This is the plate that carries a hand-cranked pencil hardness tester. The datum is the column's axis on the plate's top, with x along the feed toward the handwheel.

- Column foot, 24 x 50 mm, at x = 0: M5 screws from above at y = ±17; 4 mm dowels at (-7, -12) and (7, 12).
- Tail block, 14 x 100 mm, at x = 32.5: M5 threads in its sole at y = ±20; 4 mm dowels at y = ±41.
- Head block, 14 x 100 mm, at x = 276: M5 threads at y = ±20. It shifts 0.3 mm along x to take up end play.
- Keys reach set screws from below at x = 34 and 274.5, y = ±30.5.
- Rubber feet, 30 mm across, with M5 screws.

Stop short of x = 294, where the wheel turns. Bench width is 160 mm. It must not rock on uneven benches. The raised arm puts 1.4 N·m on the column. Everything else weighs 4.6 kg; the limit is 6.5 kg. It is wiped with alcohol. We need 300 a year, without large tooling.

Three feet always touch an uneven bench, so the plate has three foot threads: two at the column's end, 110 mm apart, and one in the middle of the wheel's end. The price is that the corners beside the wheel are unsupported.

The mass limit leaves 1.9 kg. I mill the base from 6061-T6 plate, 310 x 140 x 13 mm, and anodise it against alcohol. Four pockets from below, each 100 x 54 x 9 mm, leave a 4 mm floor and 8 mm ribs between them. About 370 cm³ remains, or 1.0 kg; in steel it would be 2.9 kg, too much.

The pockets end before the column and both blocks, so the plate keeps its full 13 mm under them.

The dowel holes are 3.98 mm, a press fit, and fix tail block and column in line. The head block's holes are 5.8 mm, which lets its M5 screws move 0.4 mm each way. Holes of 5.5 mm let the keys through.

The model, in OpenSCAD:

```openscad
// Base. Origin in the middle of the underside, z up; the column's axis, the brief's datum, is at x = -136 on the top, z = 13.

$fn = 96;

PITCH = 0.8;  // M5, ISO 261 coarse
CLEAR = 5.5;  // M5, ISO 273 medium
COUNTERBORE = 9.5;  // M5
SEAT = 0.01;  // the dowel holes are twice this under size, for a press fit
EDGE = 0.6;  // chamfer on the upright edges
LEAD_IN = 0.3;  // chamfer at the mouth of a seat
FOOT_ENGAGED = 8;
BASE_L = 310;
BASE_W = 140;
BASE_T = 13;
BASE_BEVEL = 2;
FOOT_D = 30;
FOOT_X = (BASE_L - FOOT_D) / 2;
FOOT_Y = (BASE_W - FOOT_D) / 2;
FEET = [[-FOOT_X, -FOOT_Y], [-FOOT_X, FOOT_Y], [FOOT_X, 0]];
POCKET_L = 100;
POCKET_W = 54;
POCKET_DEPTH = 9;
POCKET_R = 10;
POCKET_X = 16;
RIB = 8;
HEAD_SINK = 5.5;  // depth of the M5 counterbores
SETTING_HOLE_D = 5.8;  // ISO 273 coarse: the head block shifts to take up the lead screw's end play
BLOCK_T = 14;
TAIL_X = -96.5;  // the blocks' inner faces
HEAD_X = 133;
TAIL_MID = TAIL_X - BLOCK_T / 2;
HEAD_MID = HEAD_X + BLOCK_T / 2;
BLOCK_SCREW_Y = 20;  // the tail block's screws are sunk
DOWEL_D = 4;
DOWEL_Y = 41;
BLOCK_DOWELS = [[-BLOCK_T / 2, -DOWEL_Y], [-BLOCK_T / 2, DOWEL_Y]];
ROD_Y = 30.5;
ROD_SEAT = 11;
ROD_SCREWS_X = [TAIL_X - ROD_SEAT / 2, HEAD_X + ROD_SEAT / 2];
COLUMN_X = -136;
SHOE_SCREW_Y = 17;
SHOE_DOWELS = [[-7, -12], [7, 12]];
SIDES = [-1, 1];
DOWELS = [
    for (p = BLOCK_DOWELS) [TAIL_X + p[0], p[1]],
    for (p = SHOE_DOWELS) [COLUMN_X + p[0], p[1]]
];
EPS = 0.01;
THROUGH = BASE_T + EPS;

// Places holes that enter from the top face.
module from_top(x, y) {
    translate([x, y, BASE_T]) children();
}

// Places holes that enter from the underside.
module from_below(x, y) {
    translate([x, y, 0]) rotate([180, 0, 0]) children();
}

// A flat-bottomed or through hole under the origin.
module bore(d, depth) {
    translate([0, 0, -depth]) cylinder(d = d, h = depth + EPS);
}

// A reamed or bored hole with a lead-in.
module seat(d, depth) {
    bore(d, depth);
    translate([0, 0, -2 * LEAD_IN])
        cylinder(r1 = d / 2 - LEAD_IN, r2 = d / 2 + LEAD_IN + EPS, h = 2 * LEAD_IN + EPS);
}

// A blind hole that ends in the drill's point.
module drill(d, depth) {
    rotate_extrude()
        polygon([[0, -depth - 0.3 * d], [d / 2, -depth], [d / 2, EPS], [0, EPS]]);
}

// A blind M5 tapped hole for a screw that enters by so much.
module tap(engaged) {
    run_out = round(16 * PITCH) / 10;
    bore(5, engaged + run_out);
    drill(5 - PITCH, engaged + 2 * run_out);
}

// A clearance hole with room for an ISO 4762 M5 head.
module counterbore(sink, depth) {
    bore(CLEAR, depth);
    bore(COUNTERBORE, sink);
}

// The plate with its top bevel and chamfered upright edges.
module plate() {
    intersection() {
        hull() {
            translate([-BASE_L / 2, -BASE_W / 2, 0])
                cube([BASE_L, BASE_W, BASE_T - BASE_BEVEL]);
            translate([-BASE_L / 2 + BASE_BEVEL, -BASE_W / 2 + BASE_BEVEL, 0])
                cube([BASE_L - 2 * BASE_BEVEL, BASE_W - 2 * BASE_BEVEL, BASE_T]);
        }
        translate([0, 0, -1])
            linear_extrude(BASE_T + 2)
                hull() {
                    square([BASE_L - 2 * EDGE, BASE_W], center = true);
                    square([BASE_L, BASE_W - 2 * EDGE], center = true);
                }
    }
}

module pocket() {
    translate([0, 0, -EPS])
        linear_extrude(POCKET_DEPTH + EPS)
            offset(r = POCKET_R)
                square([POCKET_L - 2 * POCKET_R, POCKET_W - 2 * POCKET_R], center = true);
}

module base() {
    difference() {
        plate();
        for (i = SIDES, j = SIDES)
            translate([POCKET_X + i * (POCKET_L + RIB) / 2, j * (POCKET_W + RIB) / 2, 0])
                pocket();
        for (p = FEET)
            from_below(p[0], p[1]) tap(FOOT_ENGAGED);
        for (s = SIDES) {
            from_below(TAIL_MID, s * BLOCK_SCREW_Y) counterbore(HEAD_SINK, THROUGH);
            from_top(HEAD_MID, s * BLOCK_SCREW_Y) bore(SETTING_HOLE_D, THROUGH);
            for (x = ROD_SCREWS_X)
                from_top(x, s * ROD_Y) bore(CLEAR, THROUGH);  // the key's way to the rods' set screws
            from_top(COLUMN_X, s * SHOE_SCREW_Y) bore(5, THROUGH);  // M5
        }
        for (p = DOWELS)
            from_top(p[0], p[1]) seat(DOWEL_D - 2 * SEAT, THROUGH);
    }
}

base();
```
